Inside a sheet-steel crank case, a tongue-operated safety switch needs a mounting that holds it upright beside the case's wall. The switch is 30 x 30 mm and 78 mm high; from the middle of its top face, the 2 mm wall's inner side lies 19 mm to the front, and two M4 x 35 screws pass through the body from left to right, 10 mm before and behind the middle and 45 mm down, and need a thread on the right, where 10 mm are free beside the switch. A dropped lid can push the switch down with about 50 N, the case vibrates, and we build 150 a year.

The screws cross the switch from the left, so the mounting must be a flat face on its right side, tied to the wall. A plain plate standing square on the wall does both. I laser-cut it from mild steel and weld one edge to the wall.

It is 5 mm thick. The 35 mm screws leave 5 mm after the 30 mm body, which gives seven turns of M4 thread and needs no nut in a corner that a spanner can't reach.

The plate is 40 mm high, from 25 to 65 mm below the switch's top, which centres it on the screws. It reaches 37 mm from the wall, 8 mm past the rear screw. With 50 N at 19 mm from the wall, bending is under 1 N/mm², so the length of the weld and the thread decide the sizes, not strength. The two free corners are rounded to 4 mm.

The part in build123d (millimetres):

```python
"""Switch tab."""

from build123d import *

UP = (0, 0, 1)
RIGHT = (1, 0, 0)
BACK = (0, 1, 0)
CUT = Mode.SUBTRACT


def about(middle, width):
    return (middle - width / 2, middle + width / 2)


def grid(xs, ys, zs):
    xs, ys, zs = (v if isinstance(v, (list, tuple)) else [v] for v in (xs, ys, zs))
    return [(x, y, z) for x in xs for y in ys for z in zs]


def moved(points, way, distance):
    return [tuple(p + w * distance for p, w in zip(point, way)) for point in points]


CASE = (312, 324)
CASE_HIGH = 151
SHEET = 2
LID_SWITCH, LID_SWITCH_SIZE = (80, -141, CASE_HIGH - 14), (30, 30, 78)  # the middle of the switch's top, from the middle of the case's underside; its width, depth and height
LID_SWITCH_SCREWS = grid(-15, about(0, 20), -45)
SWITCH_TAB = 5


def boss(d, points, way, length, mode=Mode.ADD):
    with Locations(*[Plane(p, z_dir=way).location for p in points]):
        Cylinder(d / 2, length, align=(Align.CENTER, Align.CENTER, Align.MIN), mode=mode)


def drill(d, points, way, depth):
    boss(d, points, way, depth, CUT)


def outline(points, plane=Plane.XY):
    """A polygon; a third number rounds that corner."""
    area = sum(a[0] * b[1] - b[0] * a[1] for a, b in zip(points, [*points[1:], points[0]]))
    with BuildSketch(plane) as sketch:
        Polygon(*[p[:2] for p in (points if area > 0 else points[::-1])], align=None)
        for u, v, radius in (p for p in points if len(p) == 3):
            fillet(sketch.vertices().sort_by_distance((u, v, 0))[0], radius)
    return sketch.sketch


def across(axis, value):
    """The sketch plane square to an axis: (y, z) for X, (x, z) for Y, (x, y) for Z."""
    return {"X": Plane.YZ.offset(value), "Y": Plane.XZ.offset(-value), "Z": Plane.XY.offset(value)}[axis]


def prism(axis, span, points, mode=Mode.ADD):
    extrude(outline(points, across(axis, span[0])), span[1] - span[0], dir={"X": RIGHT, "Y": BACK, "Z": UP}[axis], mode=mode)


wall, side = SHEET - CASE[1] / 2 - LID_SWITCH[1], LID_SWITCH_SIZE[0] / 2
with BuildPart() as part:
    prism("X", (side, side + SWITCH_TAB), [(wall, -65), (18, -65, 4), (18, -25, 4), (wall, -25)])
    drill(4, moved(LID_SWITCH_SCREWS, RIGHT, 2 * side), RIGHT, SWITCH_TAB)

result = part.part
```
